- Structural upper arm of a running humanoid, between the shoulder's last drive and the elbow.
- Datum: its top end; depths downward. Length 165 mm.
- Top: a plate 62.95 mm across fills the first 6 mm; four M3 threads in its rim at depth 3, at 45° to straight ahead.
- The plate carries a drive, 58 mm across, that reaches down to 69 mm and gives off heat.
- Bottom: a cup 56.95 mm across fills the last 16 mm; six M3 threads in its rim at depth 156, the first 30° from ahead.
- A slip-on nylon band, 68.2 mm bore and 75 mm across, covers the top 18 mm. The plate's four screws pass through it, with their countersunk heads in the nylon.
- A lead with its plug enters from behind at depth 87, through a 20 mm rubber bush.
- Load: 42 N m in twist or bending, reversing.
- Swings at every stride, so keep it light. 40 a year.

A round tube suits twist and bending alike, and here it also houses a drive and carries its heat away. Aluminium does both.

The bore is 63 mm as far as 73 mm down, just past the drive, then tapers to 57 mm for the elbow's cup. The outside follows: 68 mm under the band, 61 mm at the elbow. The wall is 2.5 mm at the top, 2 mm at the bottom and about 1.8 mm at its thinnest, just below the drive.

In twist, 42 N m gives only about 4 MPa in a 2 mm wall, so the joints matter more. Each of the four dowels at the top takes 42/0.034/4 = 310 N, which presses on its hole with 41 MPa. Bending in line with two of them is worse: each takes 42/0.068 = 620 N, or 82 MPa, and the 1.5 mm between its hole and the tube's end shears at 620/(2 × 1.5 × 2.5) = 83 MPa. 6061-T6 yields at about 160 MPa in shear, so it holds.

The top screws can't do this alone. The nylon bears about 1 kN under each head, and friction then holds 4 × 1000 × 0.15 × 0.0315 = 19 N m, not 42. Beyond that the tube would slip 0.2 mm each way in its 3.4 mm holes, or 0.3°, at every reversal. So four more holes at depth 3, midway between the screws, take 3 × 6 mm dowels in a push fit. They are reamed with tube and plate together, through the tube and 3.5 mm into the plate; I ask the plate's designer to put them on its drawing too. They go no deeper, because the drive's own dowel stands just behind the front one. The holes' floors and the band keep the dowels in.

I turn and bore it from stock tube, 70 × 8 mm, which leaves far less to cut than solid bar. The 20 mm port is milled below the drive, where the plug can pass. The cross holes are drilled in a jig, so they meet the threads inside. The dowel holes come last, with the plate clamped in its place, before drive and band go on; from then on, tube and plate stay a pair.

The model, in build123d:

```python
"""Upper arm tube. Its top end is at z = -59, and it hangs along -z; +x is ahead. z = 0 is where the shoulder's axes cross."""

import math
from types import SimpleNamespace as Sizes
from build123d import *

CLEARANCE = {2: 2.2, 2.5: 2.7, 3: 3.4, 4: 4.5, 5: 5.5, 6: 6.6, 8: 9}
DOWEL_FIT = 0.01
RECESS = 2  # a link sits this deep over a drive's output flange
BALL_BEARINGS = {"688": (8, 16, 5), "6901": (12, 24, 6), "6004": (20, 42, 12), "3004": (20, 42, 16)}
BOARD_T = 1.6
PAD_T = 0.4
WASHER_T = 0.3
COVER_SCREW = (2, 20)
MAGNET_T = 2
GEAR_GAP = 0.3
ROTOR_SHIM_T = 0.6
XT60 = Sizes(socket="Power socket", plug="Straight plug", body=(8.4, 15.6, 18), entry=7.5, grip=16, lying=True, pins=((3.6, 2.7), (-3.6, 2.7)))
NANO_FIT = Sizes(socket="Arm socket", plug="Arm plug", body=(5.5, 16.1, 10.7), entry=7, grip=7, lying=True, pins=[(2.5 * (k - 2.5), 1.2) for k in range(6)])


def drive_sizes(**given):
    """Stacks a drive from its output bearing back to its cover."""
    d = Sizes(**given)
    d.front, d.rear = given.get("front", d.name), given.get("rear", d)
    d.side_plug = d.connector is XT60
    d.ratio = math.prod(1 + d.ring_teeth / sun for sun, _, _ in d.stages)
    d.gain = d.ratio * 0.975 ** len(d.stages)
    d.out = d.plate + 1 + RECESS
    d.face = d.joint - d.ring_flange
    d.gear_front = d.bearing_front - d.bearing[2]
    d.carrier_rear = d.gear_front - d.web - 0.5
    d.gear_rear = d.gear_front - 1 - sum(face + d.web + GEAR_GAP for _, _, face in d.stages)
    d.bulkhead = d.gear_rear - d.bulkhead_t
    d.stack_front = d.bulkhead - 1 - d.winding
    d.stack_rear = d.stack_front - d.stack
    d.winding_rear = d.stack_rear - d.winding
    d.cover_front = d.stack_rear + 5
    d.board_top = d.winding_rear - d.board_room
    d.floor = d.board_top - BOARD_T - (WASHER_T if d.side_plug else PAD_T)
    d.back = d.floor - d.floor_t
    d.cover_rim = d.cover_front + 2 * COVER_SCREW[0] - COVER_SCREW[1]
    d.cover_pcd = (d.rear_od + d.stator) / 2
    d.bell_rear = d.stack_rear - 3
    d.bell_web = d.bell_rear + 4
    d.sleeve_rear = d.bell_web + ROTOR_SHIM_T
    d.shaft, d.shaft_bearing_od, d.shaft_bearing_t = BALL_BEARINGS[d.shaft_bearing]
    d.sleeve = d.shaft_bearing_od + 4
    d.sleeve_flange = min(d.bulkhead_t, 3)
    d.ring_bore = d.module * d.ring_teeth
    d.hub_front = d.gear_front + d.hub
    d.carrier_seat = d.carrier_rear + 0.5 + d.carrier[3]
    d.magnet_rear = d.board_top + 2.4
    d.ring_magnet_rear = d.board_top + 2.8
    d.stem = d.out - 1 - d.magnet_rear - MAGNET_T
    return d


SMALL_FRAME = dict(od=58, rear_od=58, plate=6, pilot=41, nose=2.5, joint=-12.5, ring_flange=1.5, flange=30, seal=(37, 3), small=2,
                   bearing=(25, 41, 8), bearing_pitch=32.7, bearing_front=-1.5, bulkhead_t=2.5, module=0.5, ring_teeth=72, web=1.5, hub=3.5, hollow=0, core=5.8, lightening=5.8,
                   stator=50, winding=4, gap_d=35, rotor_bore=26, rim=1.6, slots=18, poles=20, shaft_bearing="688",
                   mount=(8, 3, 50, 25), pin=(3, 24), ring_dowel=(3, 12), output=(6, 3, 24, 7), dowel=(3, 3, 8), carrier=(3, 3, 18, 16), carrier_dowel=(4, 10), carrier_fit=DOWEL_FIT, nose_screw=16,
                   board=45, phases=(-19.5, -16, 10), phase_pin=(1.5, 2.4), board_room=5, floor_t=2.4)
SMALL = drive_sizes(name="Small", **SMALL_FRAME, stages=((24, 3, 2.5), (36, 6, 2.5), (36, 6, 6)), stack=15, connector=NANO_FIT, torque=0.45, peak=1.28, rpm=3800)
X = Vector(1, 0, 0)
Z = Vector(0, 0, 1)
CUT = Mode.SUBTRACT
BELOW = (Align.CENTER, Align.CENTER, Align.MAX)


def at(point, out=Z, toward=None):
    """A place whose z axis points out of the work."""
    out = Vector(out)
    return Plane(tuple(point), x_dir=toward if toward is not None else (Z if abs(out.X) > 0.9 else X), z_dir=out).location


def polar(r, angle):
    return r * math.cos(math.radians(angle)), r * math.sin(math.radians(angle))


def half_section(*corners):
    """A turned section from corners (diameter, z); a third number chamfers that corner."""
    points = []
    for before, here, after in zip(corners[-1:] + corners[:-1], corners, corners[1:] + corners[:1]):
        a, p, b = (Vector(c[0] / 2, 0, c[1]) for c in (before, here, after))
        points += [p + (a - p).normalized() * here[2], p + (b - p).normalized() * here[2]] if len(here) > 2 else [p]
    return Face(Wire.make_polygon(points))


def turned(*corners, mode=Mode.ADD):
    revolve(half_section(*corners), Axis.Z, mode=mode)


def bored(places, d, depth):
    with Locations(*places):
        Cylinder(d / 2, depth, align=BELOW, mode=CUT)


PORT_D = 20
ARM_YAW_MOUNT = at((0, 0, -65), Z)
NECK_END = ARM_YAW_MOUNT.position.Z + SMALL.out - RECESS
ARM_TUBE_Z, ARM_TUBE_D, ARM_BORE = (NECK_END - 1, -224), (68, 61), (63, 57)
BAND_Z, BAND_D = (-77, ARM_TUBE_Z[0]), 75
SPIGOT = 16
ARM_CABLE_Z = -146


def radial(count, d, z, start=0.0):
    return [at((*polar(d / 2, a), z), (*polar(1, a), 0), Z) for a in (start + 360 * k / count for k in range(count))]


BAND_SCREWS = radial(4, BAND_D, ARM_YAW_MOUNT.position.Z + SMALL.plate / 2, 45)
PLATE_DOWELS = radial(4, BAND_D, ARM_YAW_MOUNT.position.Z + SMALL.plate / 2)  # midway between the screws
ARM_TUBE_SCREWS = radial(6, ARM_TUBE_D[1], ARM_TUBE_Z[1] + 9, 30)
ARM_BUSH = radial(1, ARM_TUBE_D[0], ARM_CABLE_Z, 180)[0]

(top, end), step = ARM_TUBE_Z, ARM_CABLE_Z + 10
with BuildPart() as part:
    turned((ARM_BORE[0], top, 0.3), (ARM_TUBE_D[0], top, 0.3), (ARM_TUBE_D[0], BAND_Z[0] - 3), (ARM_TUBE_D[0] - 1.5, step), (ARM_TUBE_D[1], end + SPIGOT), (ARM_TUBE_D[1], end, 0.3),
           (ARM_BORE[1], end, 0.3), (ARM_BORE[1], step - 40), (ARM_BORE[0], step + 4))
    bored(BAND_SCREWS, CLEARANCE[3], 10)
    bored(PLATE_DOWELS, 3 + DOWEL_FIT, 10)  # for 3 x 6 dowels; reamed together with the plate, 3.5 deep in its rim
    bored([p * Pos(0, 0, 1) for p in ARM_TUBE_SCREWS], 3.2, 6)
    bored([ARM_BUSH], PORT_D, 12)

result = part.part
```
